A robot's tower motor must slide to take up its belt and then be locked. This plate goes between motor and turntable. Datum: the motor's axis in working position, z 0 on the turntable's recess floor.

- Motor, on top: 42 mm square, with a pilot of 22 mm diameter, 2 mm high, and M3 threads 4.5 mm deep at x ±15.5, y ±15.5. Its pulley hangs down through a 38 mm hole in the floor.
- Floor: M4 threads at (28, −14) and (28, 11).
- Recess: x −25.1 to 38.9, y −25.3 to 22.7, its corners rounded to 3.5 mm radius.
- The belt pulls toward 230 degrees from x. The motor must move 5 mm that way to take the belt, and 1.5 mm the other way to tighten it.

Reckon with 100 N of belt pull, indoors and under a cover. 200 a year.

The plate has to slide flat on the recess floor, so nothing may stand out below. The motor's screws lie 21.9 mm from the axis, beyond the 38 mm hole and over the floor. They are therefore countersunk M3, and 3 mm of sheet holds their 1.9 mm heads.

It is laser-cut from 5052-H32; only the countersunk holes are drilled. A 22.5 mm hole takes the motor's pilot.

The outline is 58 x 42 mm: the motor's square, lengthened by 16 mm on one side for the two M4 screws, whose heads must clear the motor. Their slots are 4.5 mm wide and 11 mm long and lie at 50 degrees, along the belt's pull. They give the 5 mm in and 1.5 mm out. At both ends of that travel the plate stays inside the recess.

The part in build123d (millimetres):

```python
"""Motor plate."""

from math import atan2, cos, degrees, pi, radians, sin
from typing import NamedTuple
from build123d import *

BASE_TURN = -11.5
SEAT_Z = 17
SOCKET_ANGLE, SOCKET_R, SOCKET_Z = 45, 172, 15
MAIN_H = 15
POST_Z = 6
STEM_Z = 31
RING_TOP = 33
RING_PINS = [(18, 0), (-18, 0)]
TABLE_TOP = 38
STEP_Z = 44
TOWER_TOP = 774
BAND_H = 7
SPINE_LEFT = -41
SPINE_RIGHT = 55
SPINE_WALL = 5
WEB_Y = 100
PORTS = [(46, 83), (-45.5, 79), (-45.5, 150), (24, 163)]  # screw ports
RAIL_HOLES = [754 - 60 * k for k in range(12)]
BLOCK_Y = 72
BLOCK_Z = 160.5
SENSOR_X, SENSOR_Z = 21, 759
BELT_X, BELT_Y, DRIVE_Z, IDLER_Z, CLAMP_Z = -23.5, 106, 66, 771, 176  # lift belt
CLAMP_T = 4.6
CLAMP_RISE = 8.5
WEIGHT_X = 7
WEIGHT_Y = 132.5
WEIGHT_Z = 652.5
WEIGHT_L = 80
SHOE_T = 3
TRIMS = 4
TRIM_T = 3
FEED_Y = 91
FEED_Z = 440
LUG_X = 22.5
PITCH = 3
BELT_T = 1.3
DRIVE_TEETH = 24
TOWER_MOTOR = (82, 98)
ELBOW_MOTOR = (0, 200)
WRIST_MOTOR = (6, 113)
SLACKEN, TIGHTEN, MOTOR_PLATE_SIZE, MOTOR_PLATE_T = 5, 1.5, (58, 42), 3  # a motor slides in to take its belt, and out to tension it
UPPER_ARM, FOREARM, ELBOW_Z, WRIST_Z, GRIPPER_Z = 218, 204, 175, 122.5, 106
ELBOW_POSE, WRIST_POSE = 172, 22
DECK_Z = 9
DECK_T = 2
SHAFT_TOP = -2
ARM_Z = -7
BELLY_Z = -11
FORE_Z = -3
FORE_BELLY_Z = -6.5
FLANGE_Z = -24.5
SHELL_FLAT = ELBOW_Z + FLANGE_Z - WRIST_Z - 0.3
HUB_Z = WRIST_Z + DECK_Z - ELBOW_Z
FRAME_TOP = -5
FRAME_Z = -9
CHEEK_X = 50.5
BOSS_Z = -26
GUIDE_Y = 62.5
SCREW_Y = 64
SCREW_Z = -27.9
GEAR_M = 0.5
GEAR_TEETH = 32
MOTOR_TEETH = 26
GEAR_RISE = 16
GEAR_SPAN = GEAR_M * (GEAR_TEETH + MOTOR_TEETH) / 2
SLIDER_X = 18
SLIDER_Z = -19
SLIDER_H = 13.5
SLIDER_REACH = 29.5
ROOT_Y = 78.5
ROOT_Z = -34
FINGER_T = 6
UP, DOWN, LEFT, RIGHT, FRONT, BACK = Rot(0, 0, 0), Rot(180, 0, 0), Rot(0, -90, 0), Rot(0, 90, 0), Rot(90, 0, 0), Rot(-90, 0, 0)
BASE = Rot(0, 0, BASE_TURN)
SOCKET = Rot(0, 0, SOCKET_ANGLE) * Location(Plane((SOCKET_R, 0, SOCKET_Z), (0, 1, 0), (1, 0, 0)))
TOWER_DRIVE = Pos(*TOWER_MOTOR, TABLE_TOP) * Rot(0, 180, 0)
MOTOR_PLATE, PLATE_SLIDE = Pos(*TOWER_MOTOR, TABLE_TOP - MOTOR_PLATE_T), degrees(atan2(*TOWER_MOTOR[::-1]))
LIFT_DRIVE = Pos(SPINE_LEFT, BELT_Y, DRIVE_Z) * RIGHT
IDLER = Pos(SPINE_LEFT, BELT_Y, IDLER_Z) * LEFT
WEIGHT = Pos(WEIGHT_X, WEIGHT_Y, WEIGHT_Z)
CONTROLLER = Location(Plane((SPINE_RIGHT + 6, 116, 250), (0, 1, 0), (1, 0, 0)))
ARM = Pos(0, -UPPER_ARM, ELBOW_Z)
ELBOW = ARM * Rot(0, 0, ELBOW_POSE)
FORE = ELBOW * Pos(0, -FOREARM, WRIST_Z - ELBOW_Z)
WRIST = FORE * Rot(0, 0, WRIST_POSE)
GRIPPER = WRIST * Pos(0, 0, GRIPPER_Z - WRIST_Z)
ELBOW_DRIVE, WRIST_DRIVE = (Pos(*at, DECK_Z + DECK_T) * Rot(0, 180, 0) for at in (ELBOW_MOTOR, WRIST_MOTOR))
GRIP_DRIVE = Pos(CHEEK_X, SCREW_Y + GEAR_SPAN * cos(radians(GEAR_RISE)), SCREW_Z + GEAR_SPAN * sin(radians(GEAR_RISE))) * RIGHT
GRIP_BOARD = Pos(0, 25, -12) * Rot(0, 180, 0)
BRACKETS = [Pos(SPINE_RIGHT - SPINE_WALL, FEED_Y + 2.5, FEED_Z - 30) * LEFT, Pos(LUG_X, FEED_Y + 2.5, ELBOW_Z - 6) * RIGHT * Rot(0, 0, 180)]
JAWS = [Pos(s * SLIDER_X, 0, 0) for s in (1, -1)]
ROOTS = [Pos(s * SLIDER_REACH, ROOT_Y, ROOT_Z) * way for s, way in ((1, RIGHT), (-1, LEFT))]
ADD = Mode.ADD
CUT = Mode.SUBTRACT
THREAD_PITCH = {1.6: 0.35, 2: 0.4, 2.5: 0.45, 3: 0.5, 4: 0.7, 5: 0.8, 6: 1}
CLEARANCE = {1.6: 1.8, 2: 2.4, 2.5: 2.9, 3: 3.4, 4: 4.5, 5: 5.5}


def polar(r, angle):
    return r * cos(radians(angle)), r * sin(radians(angle))


def around(r, n, start=0):
    return [polar(r, start + 360 * k / n) for k in range(n)]


def both_sides(*spots):
    return [(s * x, y) for x, y in spots for s in (1, -1)]


def level(spots, z, way=UP):
    return [Pos(x, y, z) * way for x, y in spots]


def tip_r(teeth):
    return teeth * PITCH / (2 * pi) - 0.38


def disc(d, z0, z1, mode=ADD):
    with Locations((0, 0, (z0 + z1) / 2)):
        Cylinder(d / 2, abs(z1 - z0), mode=mode)


def motor_slot(width, angle=90):
    """A slot in which something round can move TIGHTEN toward the angle and SLACKEN away from it. Here the screws stand still and the plate slides, so the angle points toward the belt's wheel."""
    with BuildSketch() as face, Locations(polar((TIGHTEN - SLACKEN) / 2, angle)):
        SlotCenterToCenter(SLACKEN + TIGHTEN, width, rotation=angle)
    return face.sketch


CLAMPS = [Pos(BELT_X, BELT_Y + s * (tip_r(DRIVE_TEETH) + BELT_T), z) * way for s, z, way in ((-1, CLAMP_Z, BACK), (1, WEIGHT_Z + CLAMP_RISE, FRONT * Rot(0, 0, 180)))]
WEIGHT_ENDS = [Pos(0, 0, WEIGHT_L / 2), Pos(0, 0, -WEIGHT_L / 2) * Rot(0, 180, 0)]
SERVO_HOLES, FLAT_HOLES, ARM_HOLES = both_sides((15.5, 15.5), (15.5, -15.5)), around(15, 3, 90), both_sides((24, 250), (24, 271))
ARM_BOSSES, FORE_BOSSES = both_sides((29, 62), (29, 150), (29, 215)), [(-14.5, 78), (31, 78), (-21, 168), (31, 168)]
HOOD_POSTS, POST_H, SHOE_HOLES = both_sides((17, 23), (46.5, 273)), 25, both_sides((25, 10))
POST_TOP = DECK_Z + DECK_T + POST_H
CONTROLLER_HOLES, GRIP_BOARD_HOLES = both_sides((25, 40), (25, -40)), both_sides((18, 0))
BOARD_T = 1.6
CAP, BUTTON, SUNK, PAN = "ISO4762", "ISO7380", "ISO10642", "ISO7045"


class Screws(NamedTuple):
    """A set of like screws. Places lie on the tapped face, z out of it; grip is what they clamp; frames carry the set into the product."""
    kind: str
    d: float
    length: float
    grip: float
    places: list
    frames: list = [UP]

    def head_d(self):
        return {CAP: 1.5 * self.d + 1, BUTTON: 1.9 * self.d, SUNK: 2.24 * self.d, PAN: {3: 5.6}.get(self.d, 2 * self.d)}[self.kind]

    def tap(self, through=0):
        pitch = THREAD_PITCH[self.d]
        depth = self.length - self.grip + 2 * pitch
        with Locations(*self.places):
            disc(self.d, -(through or depth), 0, CUT)
            if not through:
                disc(self.d - pitch, -depth - 3 * pitch, 0, CUT)

    def clear(self, recess=0):
        with Locations(*self.places):
            disc(CLEARANCE[self.d], 0, self.grip, CUT)
            if self.kind == SUNK:
                with Locations((0, 0, self.grip - self.head_d() / 4)):
                    Cone(0, self.head_d() / 2, self.head_d() / 2, mode=CUT)
            if recess:
                disc(self.head_d() if self.kind == SUNK else round(2 * self.head_d() + 1.4) / 2, self.grip, self.grip + recess, CUT)


FINGERS = [GRIPPER * jaw * root for jaw, root in zip(JAWS, ROOTS)]
SCREWS = {
    "Post screw": Screws(CAP, 3, 10, 2.5, level(around(6, 2), POST_Z, DOWN), [BASE]),
    "Nest screw": Screws(CAP, 3, 30, STEM_Z - POST_Z, level(around(6, 2, 90), STEM_Z, DOWN), [BASE]),
    "Inner ring screw": Screws(CAP, 5, 20, 11, level(around(32.5, 8, 22.5), SEAT_Z, DOWN), [BASE]),
    "Outer ring screw": Screws(CAP, 5, 12, 3.3, level(around(52.5, 8, 22.5), SEAT_Z + MAIN_H)),
    "Base wheel screw": Screws(CAP, 4, 12, 5.5, level(around(75, 4), SEAT_Z), [BASE]),
    "Slip ring screw": Screws(CAP, 3, 6, 0, level(RING_PINS, RING_TOP)),
    "Socket plate screw": Screws(BUTTON, 3, 8, 1.5, level(both_sides((26.5, 0)), 0), [BASE * SOCKET]),
    "Spine screw": Screws(CAP, 5, 20, 8.5, level(PORTS, STEP_Z, DOWN)),
    "Cap screw": Screws(CAP, 5, 20, BAND_H + 3, level(PORTS, TOWER_TOP)),
    "Rail screw": Screws(CAP, 4, 14, 9.7, [Pos(0, WEB_Y, z) * FRONT for z in RAIL_HOLES[:9:2] + RAIL_HOLES[-1:]]),
    "Tower motor screw": Screws(SUNK, 3, 6, MOTOR_PLATE_T, level(SERVO_HOLES, 0), [TOWER_DRIVE]),
    "Motor plate screw": Screws(BUTTON, 4, 8, MOTOR_PLATE_T, level([(28, -14), (28, 11)], 0), [MOTOR_PLATE]),
    "Sensor screw": Screws(BUTTON, 3, 8, 4, [Pos(SENSOR_X, WEB_Y, SENSOR_Z) * FRONT]),
    "Lift motor screw": Screws(BUTTON, 3, 8, SPINE_WALL, level(SERVO_HOLES, 0), [LIFT_DRIVE]),
    "Idler screw": Screws(BUTTON, 5, 10, 3, [UP], [IDLER]),
    "Idler plate screw": Screws(BUTTON, 4, 8, 3, level([(-24, 11), (-24, -11)], 0), [IDLER]),
    "Clamp screw": Screws(SUNK, 3, 10, CLAMP_T, level([(-7.5, y) for y in (-12, 0, 12)], 0), CLAMPS),
    "Trim screw": Screws(BUTTON, 3, 20, SHOE_T + TRIMS * TRIM_T, level(SHOE_HOLES, 0), [WEIGHT * WEIGHT_ENDS[0]]),
    "Shoe screw": Screws(SUNK, 3, 8, SHOE_T, level(SHOE_HOLES, 0), [WEIGHT * WEIGHT_ENDS[1]]),
    "Bracket screw": Screws(SUNK, 3, 6, 3, [UP], BRACKETS),
    "Controller screw": Screws(BUTTON, 3, 12, 6 + BOARD_T, level(CONTROLLER_HOLES, -6), [CONTROLLER]),
    "Blue lower screw": Screws(CAP, 4, 55, 51, [Pos(SPINE_RIGHT, 97, 183) * RIGHT]),
    "Blue upper screw": Screws(CAP, 4, 10, 5, [Pos(SPINE_RIGHT, 97, 618) * RIGHT]),
    "Grey cover screw": Screws(CAP, 4, 60, 55, [Pos(SPINE_LEFT, 97, z) * LEFT for z in (218, 658)]),
    "Block screw": Screws(CAP, 4, 10, 5.5, [Pos(x, BLOCK_Y, BLOCK_Z + z) * FRONT for x, z in both_sides((13, 13), (13, -13))]),
    "Arm screw": Screws(CAP, 4, 14, 4, level(ARM_HOLES, ARM_Z), [ARM]),
    "Arm deck screw": Screws(BUTTON, 3, 8, DECK_T, level(ARM_BOSSES, DECK_Z), [ARM]),
    "Belly screw": Screws(SUNK, 3, 10, ARM_Z - BELLY_Z, level(ARM_BOSSES[2:], ARM_Z, DOWN), [ARM]),
    "Hood post screw": Screws(SUNK, 3, 6, DECK_T, level(HOOD_POSTS, DECK_Z + DECK_T, DOWN), [ARM]),
    "Hood screw": Screws(BUTTON, 3, 16, 11, level(HOOD_POSTS, POST_TOP), [ARM]),
    "Flat motor screw": Screws(BUTTON, 3, 6, DECK_T, level(FLAT_HOLES, 0), [ARM * ELBOW_DRIVE, FORE * WRIST_DRIVE]),
    "Wheel screw": Screws(SUNK, 3, 10, 5, level(around(9.7, 3, 90), SHAFT_TOP), [ELBOW, WRIST]),
    "Capsule screw": Screws(BUTTON, 3, 6, 2, level(around(9.5, 3, 30), 3), [ELBOW, WRIST]),
    "Hub screw": Screws(CAP, 4, 16, 7.5, level(around(14, 4, 45), HUB_Z, DOWN), [ELBOW]),
    "Forearm deck screw": Screws(BUTTON, 3, 8, DECK_T, level(FORE_BOSSES, DECK_Z), [FORE]),
    "Forearm belly screw": Screws(SUNK, 3, 8, FORE_Z - FORE_BELLY_Z, level(FORE_BOSSES, FORE_Z, DOWN), [FORE]),
    "Shell screw": Screws(SUNK, 3, 25, SHELL_FLAT - DECK_Z, level([(x, FOREARM + y) for x, y in around(28, 3, 90)], DECK_Z), [FORE]),
    "Gripper screw": Screws(BUTTON, 3, 10, FRAME_TOP - FRAME_Z, level(around(9.5, 3, 30), FRAME_TOP, DOWN), [GRIPPER]),
    "Lid screw": Screws(BUTTON, 3, 6, 2.5, level(both_sides((14, 47)), FRAME_TOP), [GRIPPER]),
    "Collar screw": Screws(SUNK, 3, 8, -FRAME_TOP - 0.3, level(both_sides((17, -11)), FRAME_TOP), [GRIPPER]),
    "Housing screw": Screws(SUNK, 3, 12, 6, level([*both_sides((21, 46)), (0, -16.5)], BOSS_Z, DOWN), [GRIPPER]),
    "Grip board screw": Screws(BUTTON, 3, 6, BOARD_T, level(GRIP_BOARD_HOLES, 0), [GRIPPER * GRIP_BOARD]),
    "Grip rail screw": Screws(CAP, 3, 8, 3, level([(x, GUIDE_Y) for x in (-40, 0, 40)], FRAME_Z, DOWN), [GRIPPER]),
    "Slider screw": Screws(CAP, 3, 16, SLIDER_H, level(both_sides((5, GUIDE_Y - 7.5), (5, GUIDE_Y + 7.5)), SLIDER_Z, DOWN), [GRIPPER * j for j in JAWS]),
    "Grip motor screw": Screws(PAN, 1.6, 3, 1.4, level(both_sides((4.5, 0)), 0), [GRIPPER * GRIP_DRIVE]),
    "Camera screw": Screws(SUNK, 2, 8, FRAME_TOP - FRAME_Z, level(both_sides((7, 83)), FRAME_Z), [GRIPPER]),
    "Finger screw": Screws(CAP, 3, 12, FINGER_T, [UP], FINGERS),
}


def motor_plate_plan(grow=0):
    length, width = MOTOR_PLATE_SIZE
    with BuildSketch() as face, Locations(((length - width) / 2, 0)):
        RectangleRounded(length + 2 * grow, width + 2 * grow, 3.5)
    return face.sketch


with BuildPart() as plate:
    with BuildSketch():
        add(motor_plate_plan())
        Circle(11.25, mode=CUT)  # NEMA 17
        with Locations(*SCREWS["Motor plate screw"].places):
            add(motor_slot(CLEARANCE[4], PLATE_SLIDE + 180), mode=CUT)
    extrude(amount=MOTOR_PLATE_T)
    with Locations(MOTOR_PLATE.inverse() * TOWER_DRIVE):
        SCREWS["Tower motor screw"].clear()

result = plate.part
```
